A palletizing arm stands on a tubular steel pedestal. This part is the pedestal's top, to which the arm's base is bolted.

Measured from the waist axis, x to the rear:
- Frame below: 980 mm square outside. Tubes 100 wide run along the front and rear edges, tubes 50 wide along the sides, and two more, 100 wide, lie across at x = ±110. Their corners have a 6 mm radius.
- Base above: eight M20 bolts at (±192, ±262) and (±265, ±195), with nuts underneath; two 12 mm dowels at (-225, -225) and (225, 225).
- Load: overturning moment up to 9 kN·m, reversing.
- Indoors, dusty, some splashes.
- 300 a year.

The plate has to carry bolt pull across the gaps between the tubes. The widest gap beside the bolts is 230 mm, from 160 to 390. Shared by four bolts a side, 9 kN·m pulls about 4.9 kN on each. For a bolt at x = 265, on a strip 200 wide, that bends the plate by 280 N·m; at 12 mm thick this is 58 MPa, comfortable for S235 under reversing load.

It is laser-cut, 980 square to match the frame, so the tubes' rounded corners leave a groove for the weld along the edge. The eight 22 mm holes are cut with the outline. The two dowel holes are reamed to 12 mm only when the frame is welded, since welding would pull them out of place. Outer edges are broken by 0.4 mm, because hands meet them.

The part in FreeCAD (millimetres):

```python
"""Pedestal plate."""

import FreeCAD as App
import Part
from FreeCAD import Vector

EDGE_BREAK = 0.4  # of cut edges that a hand meets
CLEAR = {3: 3.4, 4: 4.5, 5: 5.5, 6: 6.6, 8: 9, 10: 11, 12: 13.5, 16: 17.5, 20: 22}


def corners(x, y):
    return [(x, y), (-x, y), (-x, -y), (x, -y)]


def rims(plate):
    """The outer edges of a plate's two faces."""
    return [edge for edge in plate.Edges if edge.BoundBox.ZLength < 0.01]


def reamed(at, start, end, d, lead=0.5):
    """Cutters for reamed through holes, from the top face down, with a lead-in chamfer."""
    tools = []
    for x, y in at:
        hole = Part.makeCylinder(d / 2, start - end + 2, Vector(x, y, end - 1))
        mouth = Part.makeCone(d / 2 - lead, d / 2 + 2 * lead, 3 * lead, Vector(x, y, start - 2 * lead))
        tools += [hole, mouth]
    return tools


BIG_DOWEL = (12, 30)
PEDESTAL = 980
DECK_T = 12
BASE_BOLTS = corners(192, 262) + corners(265, 195)
BASE_DOWELS = [(-225, -225), (225, 225)]


def pedestal_plate_blank():
    blank = Part.makeBox(PEDESTAL, PEDESTAL, DECK_T, Vector(-PEDESTAL / 2, -PEDESTAL / 2, 0))
    return blank.makeFillet(6, [edge for edge in blank.Edges if edge.BoundBox.ZLength > DECK_T / 2])


part = pedestal_plate_blank()
part = part.makeChamfer(EDGE_BREAK, rims(part))
for x, y in BASE_BOLTS:
    part = part.cut(Part.makeCylinder(CLEAR[20] / 2, DECK_T + 2, Vector(x, y, -1)))
for tool in reamed(BASE_DOWELS, DECK_T, 0, BIG_DOWEL[0]):
    part = part.cut(tool)

result = part
Part.show(result)
```
